A servo motor's position sensor reads a small magnet on the end of the rotor shaft. Design the piece that carries the magnet.

The shaft is steel and has a bore in its end, 6 mm in diameter and 7 mm deep. The magnet is a disc, 6 mm in diameter and 2.5 mm thick, magnetised across its diameter, and it will be glued in. The sensor's circuit board faces the shaft, 8 mm from its end. The magnet's face should stop about 3 mm short of the board, which leaves room for the chip and its air gap. The shaft turns at 3000 rpm, and the magnet must neither creep nor run off centre. Around the shaft's end there is an opening of 24 mm. We make 400 motors a year.

Steel next to the magnet would draw its field away from the sensor, so the holder is brass, which is non-magnetic and cuts cleanly at this size. It also keeps the magnet's back 2.5 mm off the steel shaft.

The head is 5 mm long, which brings the magnet's face to 3 mm from the board. At 10 mm in diameter it leaves almost 2 mm of wall round the magnet. The pocket is 6.1 mm across and 2.5 mm deep: the magnet sits flush, with 0.05 mm all round for glue.

A 6 mm shank, 0.02 mm oversize, presses into the shaft and needs no screw that could work loose. It is 6 mm long in a 7 mm hole, so the head's shoulder, not the shank's end, sets the height. Shank and pocket are round the same axis and turned from one bar, which keeps the magnet central.

CAD program (FreeCAD, mm):

```python
"""Magnet holder."""

import FreeCAD as App
import Part
from FreeCAD import Vector

PRESS = 0.02
EDGE, LEAD = 0.3, 0.5
MAGNET, HOLDER_D, HOLDER_L, HOLDER_SHANK = (6, 2.5), 10, 5, (6, 6)


def section(corners, origin=0):
    """A closed half section as (radius, z) points, z from origin, with its chamfers cut."""
    plain = [Vector(c[0] / 2, 0, c[1] - origin) for c in corners]
    points = []
    for k, corner in enumerate(corners):
        if len(corner) > 2:
            for w in (plain[k - 1], plain[(k + 1) % len(plain)]):
                way = (w - plain[k]).normalize()
                points.append(plain[k] + way * corner[2])
        else:
            points.append(plain[k])
    return points


HOLDER_SECTION = section([
    (0, -HOLDER_SHANK[1]), (HOLDER_SHANK[0] + PRESS, -HOLDER_SHANK[1], LEAD), (HOLDER_SHANK[0] + PRESS, 0), (HOLDER_D, 0),
    (HOLDER_D, HOLDER_L, EDGE), (MAGNET[0] + 0.1, HOLDER_L), (MAGNET[0] + 0.1, HOLDER_L - MAGNET[1]), (0, HOLDER_L - MAGNET[1])])

half = Part.Face(Part.makePolygon(HOLDER_SECTION + HOLDER_SECTION[:1]))
holder = half.revolve(Vector(0, 0, 0), Vector(0, 0, 1), 360)

result = holder
Part.show(result)
```
